A 57 mm stepper stands upright on top of a ball screw, inside a channel-shaped housing. This plate holds it there.

Datum is the housing's floor; the screw's axis is 29.5 mm in front of it. The motor has a 38.1 mm pilot, four M4 screws on a 47.14 mm square, a mass of 1 kg and 1.2 N m of torque. Its mounting face is the plate's upper face. Two countersunk M4 screws come through the floor from behind, 16 mm either side of the middle and 5 mm below that face. Side shelves leave 64 mm between them, and a cover lies 60 mm in front of the floor.

From below, the slide may run slowly against a small buffer with an M3 stud, 5 mm long, on the middle line, 53.5 mm in front of the floor. The motor can then push with up to 340 N before it loses step. We build 300 a year.

Everything hangs on two screws in the plate's edge, so thickness matters more than strength. At 10 mm the screws sit in the middle, 5 mm from either edge of the foot. The buffer's 340 N at 53.5 mm tilt the plate with 18 N m. Two M4 screws tightened to about 2 kN each resist 2 × 2,000 N × 5 mm = 20 N m before the foot lifts. That just covers a slow stop, not a crash at speed.

The plate is 60 mm wide, 2 mm clear of each shelf, and 58 mm deep, 2 mm short of the cover. The pilot's hole is bored to 38.2 mm, so that the motor lines up with the screw and still goes in by hand. The motor's threads go right through; the buffer's is 6.5 mm deep, between bore and front edge.

It is milled from a sawn 6061-T6 block and tumbled.

The part in build123d (millimetres):

```python
"""Z motor plate. x points up and is 0 on the motor's face; z points forward and is 0 on the housing's floor. So RIGHT is up here, and DOWN is toward the floor."""

from functools import cache
from build123d import *

MOTOR_W = 57
MOTOR_HOLES = 47.14
MOTOR_PILOT = 38.1
Z_SCREW_W = 29.5
BEARING_U = 594
Z_FIX_V = 16
Z_MOTOR_U = 676
Z_MOTOR_PLATE_T = 10
Z_BUFFER_W = 53.5
PITCH = {3: 0.5, 4: 0.7, 5: 0.8, 6: 1.0, 8: 1.25}
UP = (0, 0, 1)
DOWN = (0, 0, -1)
RIGHT = (1, 0, 0)
LEFT = (-1, 0, 0)
REAR = (0, 1, 0)
CUT, BOTH = Mode.SUBTRACT, (-1, 1)
STANDING = (Align.CENTER, Align.CENTER, Align.MIN)


def about(size, middle=0):
    return (middle - size / 2, middle + size / 2)


def four(a, b, middle=(0, 0)):
    """The corners of a pattern a by b."""
    return [(x, y) for x in about(a, middle[0]) for y in about(b, middle[1])]


def facing(at, way):
    return Plane(at, z_dir=way).location


def outline(points, plane=Plane.XY, voids=()):
    """A sketch of straight edges; a third number rounds that corner."""
    with BuildSketch(plane) as sketch:
        for k, loop in enumerate([points, *voids]):
            Polygon(*[p[:2] for p in loop], align=None, mode=CUT if k else Mode.ADD)
        corners = [p for loop in [points, *voids] for p in loop if len(p) > 2]
        for radius in sorted({p[2] for p in corners}):
            fillet([sketch.vertices().sort_by_distance((*p[:2], 0))[0] for p in corners if p[2] == radius], radius)
    return sketch.sketch


def frame(a, b, radius=0):
    """The corners of a rectangle from its two spans."""
    return [(*p, radius) if radius else p for p in ((a[0], b[0]), (a[1], b[0]), (a[1], b[1]), (a[0], b[1]))]


def prism(points, axis, span, voids=(), mode=Mode.ADD):
    """Extrudes an outline along x (points are y, z), y (x, z) or z (x, y)."""
    plane, way = {"x": (Plane.YZ.offset(span[0]), RIGHT), "y": (Plane.XZ.offset(-span[0]), REAR), "z": (Plane.XY.offset(span[0]), UP)}[axis]
    extrude(outline(points, plane, voids), amount=span[1] - span[0], dir=way, mode=mode)


def sink(part, points, out, kind, d, depth, steps, mouth=None, **more):
    """Cuts round holes from the face that looks toward out, and lists them for the shop."""
    if not hasattr(part, "holes"):
        part.blank, part.holes = part.part, []
    with Locations(*[facing(at, -Vector(out)) for at in points]):
        for across, deep in steps:
            Cylinder(across / 2, deep, align=STANDING, mode=CUT)
        if mouth:
            Cone(mouth / 2, steps[0][0] / 2, (mouth - steps[0][0]) / 2, align=STANDING, mode=CUT)
    part.holes += [dict(kind=kind, at=tuple(at), out=tuple(out), d=d, depth=depth, mouth=mouth, **more) for at in points]


def seat(part, points, out, d, depth, through=True):
    """A reamed or bored hole, H7, with its lead-in."""
    sink(part, points, out, "ream", d, depth, [(d, depth)], mouth=d + (0.6 if d < 10 else 1), through=through)


def tap(part, points, out, m, depth, through=False, pitch=None):
    pitch = pitch or PITCH[m]
    steps = [(m, depth)] if through else [(m, depth), (m - pitch, depth + 1.6 * pitch)]
    sink(part, points, out, "tap", m, depth, steps, through=through, pitch=pitch)


def done(part):
    """The finished piece, with the list of its holes and its shape before them."""
    piece = part.part
    piece.holes, piece.blank = getattr(part, "holes", []), getattr(part, "blank", None)
    return piece


Z_FIXINGS = [(u, side * Z_FIX_V) for u in (BEARING_U + 7, Z_MOTOR_U - Z_MOTOR_PLATE_T / 2) for side in BOTH]


@cache
def make_z_motor_plate():
    with BuildPart() as part:
        prism(frame(about(60), (0, Z_SCREW_W + MOTOR_W / 2), 1), "x", (-Z_MOTOR_PLATE_T, 0))
        seat(part, [(0, 0, Z_SCREW_W)], RIGHT, MOTOR_PILOT + 0.1, Z_MOTOR_PLATE_T)
        tap(part, [(0, v, w) for v, w in four(MOTOR_HOLES, MOTOR_HOLES, (0, Z_SCREW_W))], RIGHT, 4, Z_MOTOR_PLATE_T, through=True)
        tap(part, [(-Z_MOTOR_PLATE_T / 2, v, 0) for u, v in Z_FIXINGS[2:]], DOWN, 4, 9)
        tap(part, [(-Z_MOTOR_PLATE_T, 0, Z_BUFFER_W)], LEFT, 3, 6.5)
    return done(part)


result = make_z_motor_plate()
```
